The sliding carriage of a TV lift carries a plunger switch that must open at the end of its outward travel. Give it something fixed to run into.

Origin: on the flat steel plate below, at the point of contact, with y along the travel. The 4 mm plunger comes in toward +y at x = −11, 12.5 mm above the plate, with a force of a few newtons. The plate has two M4 threads at x = 0, y = 86 and 156. They are there because, with the carriage out, a screwdriver reaches them only from straight above, through two holes in the carriage's floor. The column passes over everything at 20 mm above the plate. The contact point must adjust by at least 5 mm each way, after assembly. Indoors, 150 a year.

A plain angle does this: a short wall for the plunger to meet, and a long foot that runs on under the carriage to where the screws can be reached. It is laser cut from 2.5 mm S235 and folded once. The force is so small that stiffness in handling sets the sheet.

The wall is 18 mm high, so it covers the plunger at 12.5 and stays 2 mm under the column. At 46 mm wide it leaves 10 mm of steel beside the plunger, which meets it off centre.

The foot is 176 mm long. Its two slots, 4.5 x 20 mm, lie along the travel and let it move 7.75 mm each way. Both screws stay in place while it is set: loosen, push, tighten.

The model, in build123d:

```python
"""Striker."""

import math
from build123d import *

CLEAR = {3: 3.4, 4: 4.5, 5: 5.5, 6: 6.6, 8: 9}  # clearance holes
TRAY_T = 2.5
STRIKER = (46, 176, 18)
STRIKER_SCREWS = (86, 156)
STRIKER_SLOT = 20


def outline(*corners):
    """A face through corners (u, v), or (u, v, radius) where they are rounded."""
    if sum(a[0] * b[1] - b[0] * a[1] for a, b in zip(corners, corners[1:] + corners[:1])) < 0:
        corners = corners[::-1]
    points, turns, edges = [Vector(*c[:2]) for c in corners], [], []
    for k, (p, corner) in enumerate(zip(points, corners)):
        back, on = (points[k - 1] - p).normalized(), (points[(k + 1) % len(points)] - p).normalized()
        r, half = (corner[2] if len(corner) > 2 else 0), math.radians(back.get_angle(on)) / 2
        turns.append([p + back * (r / math.tan(half)), p + (back + on).normalized() * (r / math.sin(half) - r), p + on * (r / math.tan(half))] if r else [p])
    for turn, following in zip(turns, turns[1:] + turns[:1]):
        if len(turn) == 3:
            edges.append(Edge.make_three_point_arc(*turn))
        if (following[0] - turn[-1]).length > 1e-6:
            edges.append(Edge.make_line(turn[-1], following[0]))
    return Face(Wire(edges))


def folded(path, t, r=None):
    """The section of folded sheet, t thick to the left of path, with an inside radius of r (t if left out)."""
    r, points = r or t, [Vector(*p) for p in path]
    ways = [(b - a).normalized() for a, b in zip(points, points[1:])]
    near, far = [], []
    for p, a, b in zip(points, ways[:1] + ways, ways + ways[-1:]):
        q, turn = p + Vector(-a.Y - b.Y, a.X + b.X) * (t / (1 + a.dot(b))), a.cross(b).Z
        radii = (0, 0) if abs(turn) < 1e-9 else (r + t, r) if turn > 0 else (r, r + t)
        near.append((p.X, p.Y, radii[0]))
        far.append((q.X, q.Y, radii[1]))
    return outline(*near, *far[::-1])


wide, long, high = STRIKER
with BuildPart() as striker:
    extrude(Plane.YZ * folded([(0, high), (0, 0), (long, 0)], TRAY_T), amount=wide / 2, both=True)
    with BuildSketch():
        with Locations([(0, y) for y in STRIKER_SCREWS]):
            SlotOverall(STRIKER_SLOT, CLEAR[4], rotation=90)
    extrude(amount=TRAY_T, mode=Mode.SUBTRACT)

result = striker.part
```
